Background: a gripper finger hangs on a rod that passes right through its air cylinder. The rod is split at the piston; this is the finger's half. Datum: the shoulder that meets the finger's washer, inward positive.

Requirements:
- Outward, an M4 nut ends 11 mm from the datum; the washer's bore is 4.3 mm.
- The rod runs in a 6 mm bush and a lip seal.
- The piston's middle lies at 49 mm. It has a reamed 5 mm bore with a seat for this half 5 mm before the middle, in a recess 6.3 mm wide and 1.5 mm deep. A 5 x 1 mm O-ring gasket, in a groove 1.3 to 2.6 mm past the seat, must seal on this half.
- An M3 x 12 stud, centred in the piston, pulls both halves together. Neither may pass the middle.
- A rubber bumper, 5 mm bore and 1.5 mm thick, lies against the piston's face and must stay there.
- Closed, 5.5 mm of rod is free beside the finger for a spanner.
- Loads: 30 N along the rod, 354 N mm of bending.
- 8,000 a year.

Compressed air can carry water, so the rod is stainless 303, turned and then ground to 5.96 mm, which leaves 0.04 mm in the bush.

From the finger inward come a 12 mm stem for the nut, 41 mm of running length, a neck, a collar and a spigot. The neck, 5 mm across and 1.5 mm long, traps the bumper between two shoulders. The collar takes the stud's pull on the piston's seat. The 4.985 mm spigot fits the reamed bore and stops 0.2 mm short of the middle, so the two halves never touch. It has 6.5 mm of full thread for 5.8 mm of stud.

The neck is the weakest section of the free length, as the thread hollows it out. At 354 N mm it sees 354 / 10.7 = 33 MPa, which is low for this steel.

Two flats, 5 mm across, take the spanner. They measure 3.5 mm from ramp to ramp, but the 2 mm radii at their ends leave 2.4 mm flat, so a spanner up to 2.4 mm thick seats fully. They run out on 30° ramps, and a 20° cone leads the shoulder end into the seal, so neither cuts the lip.

CAD program (build123d, mm):

```python
"""Piston rod. z = 0 is the shoulder that meets the finger's washer; +z points outward, so what lies inward has negative z."""

from math import radians, tan
from build123d import *

open_gap = 118
stroke = 20  # each finger
finger_x = open_gap / 2
mid_stroke_x = finger_x - stroke / 2
body_length = 67
body_end = body_length / 2
pitch = {3: 0.5, 4: 0.7, 5: 0.8}
tap_drill = {3: 2.5, 4: 3.3, 5: 4.2}
tap_lead, chip_room = {3: 2.5, 4: 2.5, 5: 1.5}, 1.5  # in pitches
drill_point = 140
mouth_chamfer = 0.3
mouth_depth = 8  # from the body's end to the seat of the cylinder's cover
bush_bore = 6
shaft_d = bush_bore - 0.04
cover_seat_x = body_end - mouth_depth
cover_nose = 7.5
bumper_bore = 5
bumper_thickness = 1.5
piston_half = cover_seat_x - cover_nose - stroke / 2 - bumper_thickness
collar_length = 1.5
spigot_bore, spigot_gap = 5, 0.4
spigot_d = spigot_bore - 0.015
spigot_chamfer, spigot_lead = 0.2, 0.5  # a flat lead-in for the gasket
collar_z = piston_half - collar_length
spigot_length = collar_z - spigot_gap / 2
spigot_root = bumper_thickness + collar_length  # from the end of the running length
spigot_tip = spigot_root + spigot_length
stud_thread = 3
stud_sink_d = 3.2
stud_thread_depth = 6.5
stem_thread = 4
stem_length = 12
stem_chamfer = 0.5
shaft_lead, shaft_lead_length = 0.25, 0.7  # at the shoulder, a 20 degree cone that starts inside the seal's lips
flats_across = 5
flats_length = 3.5
flats_collar = 2
flats_ramp, flats_radius = 30, 2  # the flats run out on ramps, which the lips climb
rod_length = mid_stroke_x - piston_half - bumper_thickness
ON_END = (Align.CENTER, Align.CENTER, Align.MIN)


def point_length(d, angle=drill_point):
    return d / 2 / tan(radians(angle / 2))


def drill(d, depth, sink_d=None, angle=drill_point):
    """The room of a drilled hole, down from z = 0: full size to depth, then the drill's point; sink_d countersinks it."""
    mouth = [(sink_d / 2, 0), (d / 2, (d - sink_d) / 2)] if sink_d else [(d / 2, 0)]
    with BuildPart(mode=Mode.PRIVATE) as room:
        with BuildSketch(Plane.XZ):
            Polygon((0, 0), *mouth, (d / 2, -depth), (0, -depth - point_length(d, angle)), align=None)
        revolve(axis=Axis.Z)
    return room.part


def tap_depth(thread, thread_depth):
    """Where the tap's tip stops, to leave that much full thread."""
    return thread_depth + tap_lead[thread] * pitch[thread]


def tap_drill_depth(thread, thread_depth):
    return tap_depth(thread, thread_depth) + chip_room * pitch[thread]


def tapped(thread, thread_depth, angle=drill_point, sink_d=None):
    """The room of a countersunk blind hole with that much full thread."""
    threaded = drill(thread, tap_depth(thread, thread_depth), sink_d or thread + 2 * mouth_chamfer, 180)
    return threaded + drill(tap_drill[thread], tap_drill_depth(thread, thread_depth), angle=angle)


def rim(part, radius, z):
    """The round edge of that radius at that height."""
    rounds = part.edges().filter_by(GeomType.CIRCLE)
    return rounds.filter_by(lambda e: abs(e.radius - radius) < 1e-4 and abs(e.arc_center.Z - z) < 1e-4)


def flats_outline(top, length):
    """The cut for one spanner flat, from z = top downward, as (distance from the axis, z): ramp, flat, ramp."""
    rise = shaft_d - flats_across
    run = rise / tan(radians(flats_ramp))
    return [(flats_across / 2 + rise, top + run), (flats_across / 2, top), (flats_across / 2, top - length), (flats_across / 2 + rise, top - length - run)]


def spanner_flats(top, length):
    """What two flats take off a shaft."""
    with BuildPart(mode=Mode.PRIVATE) as flats:
        with BuildSketch(Plane.XZ) as cut:
            Polygon(*flats_outline(top, length), align=None)
            fillet(cut.vertices().group_by(Axis.X)[0], flats_radius)
            mirror(about=Plane.YZ)
        extrude(amount=shaft_d, both=True)
    return flats.part


def shaft(length, top_lead=True, bottom_lead=True):
    """The ground running length, down from z = 0, with a lead-in cone at the ends that go through a seal."""
    radius, start = shaft_d / 2, shaft_d / 2 - shaft_lead
    top = [(start, 0), (radius, -shaft_lead_length)] if top_lead else [(radius, 0)]
    bottom = [(radius, shaft_lead_length - length), (start, -length)] if bottom_lead else [(radius, -length)]
    with BuildPart(mode=Mode.PRIVATE) as bar:
        with BuildSketch(Plane.XZ):
            Polygon((0, 0), *top, *bottom, (0, -length), align=None)
        revolve(axis=Axis.Z)
    return bar.part


def rod_spigot():
    """The end of a rod half, up from z = 0: the bumper's neck, the collar, then the spigot that enters the piston."""
    with BuildPart(mode=Mode.PRIVATE) as spigot:
        with BuildSketch(Plane.XZ):
            Polygon((0, 0), (bumper_bore / 2, 0), (bumper_bore / 2, bumper_thickness), (shaft_d / 2, bumper_thickness),
                    (shaft_d / 2, spigot_root), (spigot_d / 2, spigot_root), (spigot_d / 2, spigot_tip - spigot_lead),
                    (spigot_d / 2 - spigot_chamfer, spigot_tip), (0, spigot_tip), align=None)
        revolve(axis=Axis.Z)
    return spigot.part


with BuildPart() as rod:
    add(shaft(rod_length, bottom_lead=False))
    with Locations(Plane((0, 0, -rod_length), z_dir=(0, 0, -1))):
        add(rod_spigot())
    Cylinder(stem_thread / 2, stem_length, align=ON_END)
    chamfer(rim(rod, stem_thread / 2, stem_length), stem_chamfer)
    add(spanner_flats(-flats_collar, flats_length), mode=Mode.SUBTRACT)
    with Locations(Plane((0, 0, -rod_length - spigot_tip), z_dir=(0, 0, -1))):
        add(tapped(stud_thread, stud_thread_depth, sink_d=stud_sink_d), mode=Mode.SUBTRACT)

result = rod.part
```
